Two rails, left and right, tie the front and rear top rails of a welded steel frame together. Those rails are 40 mm high and 825 mm apart, and all tops are level. We need 80 a year, one part for both places. Measure from the rear end and from the rail's centreline.

- **Left place:** a rubber isolator rated at 60 kg carries part of the optics deck. Its steel seat is 124 mm long, 38 wide and 8 thick, centred 62 mm from the end and 11 mm left of the centreline. The isolator's M6 screws are 50 mm before and behind that centre.
- **Right place:** a 30 x 40 mm desk prop stands on the centreline at 660 mm. When someone leans on the desk with 300 N, it pulls up with about 150 N. A shelf with a 4.5 kg controller hangs on the right side, from 110 to 290 mm, and another, lightly loaded top rail ends there from 480 to 540.

The isolator's seat sets the width. Its outer edge lies 11 + 19 = 30 mm from the centreline, so a 60 mm tube is just as wide as it needs. The tube's corners are rounded to 4 mm, so its flat top ends at 26 mm and the seat's last 4 mm overhang it; 8 mm of steel bears that easily. The height of 40 matches the rails at both ends. I take 60 x 40 x 2 tube in S235, sawn to 825 mm and welded in.

Strength is ample. A fully loaded isolator gives 60 x 9.81 = 589 N, and 589 x 62 x 763 / 825 = 34 N m. Over a section modulus of 4,920 mm³ that is 7 MPa. The desk prop's pull causes less.

Two M6 holes go through the top wall under the seat. They are drilled and tapped together with it after welding, because welding moves the tubes and the deck has to fit. Both rails have these holes, so one part serves either place.

Welding closes both ends, so a 4 mm vent in the underside, 16 mm from the rear end, lets the hot air out.

The model, in CadQuery:

```python
"""Cross top rail."""

import cadquery as cq

FRONT = 1015  # from the machine's rear face to its front
VENT_D, VENT_AT = 4, 16
INSET = 20  # the frame lies this far behind the panels' faces
TOP_Z = (600, 640)
POST = 60
LEFT_X, REAR_Y = 80, 80  # centres of the posts
FRONT_Y = FRONT - INSET - POST / 2

wall = 2
corner = 2 * wall
start = REAR_Y + POST / 2
length = FRONT_Y - POST / 2 - start
height = TOP_Z[1] - TOP_Z[0]

ISOLATOR = (69, 172)
ISOLATOR_BOLT_D = 6
bolts = [(ISOLATOR[0] - LEFT_X, ISOLATOR[1] - start + y) for y in (-50, 50)]

outside = (
    cq.Workplane("XY")
    .box(POST, length, height, centered=(True, False, True))
    .edges("|Y")
    .fillet(corner)
)
inside = (
    cq.Workplane("XY")
    .box(POST - 2 * wall, length, height - 2 * wall, centered=(True, False, True))
    .edges("|Y")
    .fillet(corner - wall)
)

# welded shut at both ends
vent = (
    cq.Workplane("XY", origin=(0, 0, -height / 2))
    .moveTo(0, VENT_AT)
    .circle(VENT_D / 2)
    .extrude(wall)
)

# Tapped holes
taps = (
    cq.Workplane("XY", origin=(0, 0, height / 2))
    .pushPoints(bolts)
    .circle(ISOLATOR_BOLT_D / 2)
    .extrude(-wall)
)

result = outside.cut(inside).cut(vent).cut(taps)
```
